One of three rollers that guide a shaft in a tube must be adjustable, because the tube's bore and the other parts vary. Design its axle, please. Tolerances at their worst ask for about ± 0.2 mm at the roller, set once at assembly with a small screwdriver and then locked.

The roller is a bearing with a 3 mm bore, 3 wide, with a 0.5 shim each side, in a pocket 4.1 wide. The steel block round it has a 4 H7 hole on one side of the pocket and a 2.4 H7 hole on the other, on one axis. The axle has to go in from the 4 mm side with the roller already in its pocket. It may reach 7 either way from the pocket's middle. An M3 set screw bears on it 4.7 from the middle, on the 4 mm side. Load about 20 N; vacuum, no lubricant on the axle. Twelve a year.

Turning an offset seat moves the roller in and out, so the axle is a small eccentric, turned from 420 stainless bar in two settings.

Head and tail, 3.98 and 2.38, turn in the block's two holes. Between them the bearing's seat, 2.99 across and 4.1 long, lies 0.25 off their axis. Half a turn moves the roller through ± 0.25, a little more than the ± 0.2 needed.

The throw must also let the axle go in endwise. The seat reaches 1.745 from the turning axis, so it passes the 4 mm hole. On its near side it still reaches 1.245, and the tail's radius is 1.19, so the tail stays inside the seat's outline and slips through the bearing first.

The whole axle is 14 long, which uses the 7 allowed each way. A slot 1 x 1 across the head takes the screwdriver, and a 0.3 chamfer leads in the tail. The set screw bears on the plain head.

CAD program (CadQuery, mm):

```python
"""Eccentric axle. Head and tail turn in the support; the bearing's seat between them is off their axis."""

import cadquery as cq

LEAD_IN = 0.3
PILOT_PLAY = 0.02
GUIDE_BEARING_WIDTH = 3  # 683
AXLE_D = 3
SHORT_AXLE_L = 14
RACE_SHIM_T = 0.5
ROLLER_END_PLAY = 0.1
ROLLER_SLOT = GUIDE_BEARING_WIDTH + 2 * RACE_SHIM_T + ROLLER_END_PLAY
THROW, ECCENTRIC_SEAT_PLAY = 0.25, 0.01
ECCENTRIC_HEAD = 4
ECCENTRIC_TAIL = 2.4
DRIVER_SLOT_W, DRIVER_SLOT_DEPTH = 1, 1

pin = (
    cq.Workplane("XY")
    .cylinder(SHORT_AXLE_L, (ECCENTRIC_TAIL - PILOT_PLAY) / 2)
    .edges("<Z")
    .chamfer(LEAD_IN)
)
seat = cq.Workplane("XY", origin=(0, -THROW, 0)).cylinder(
    ROLLER_SLOT, (AXLE_D - ECCENTRIC_SEAT_PLAY) / 2
)

top = cq.Workplane("XY", origin=(0, 0, SHORT_AXLE_L / 2))
head = top.circle((ECCENTRIC_HEAD - PILOT_PLAY) / 2).extrude(-(SHORT_AXLE_L - ROLLER_SLOT) / 2)
driver_slot = top.rect(DRIVER_SLOT_W, ECCENTRIC_HEAD).extrude(-DRIVER_SLOT_DEPTH)

result = pin.union(seat).union(head).cut(driver_slot)
```
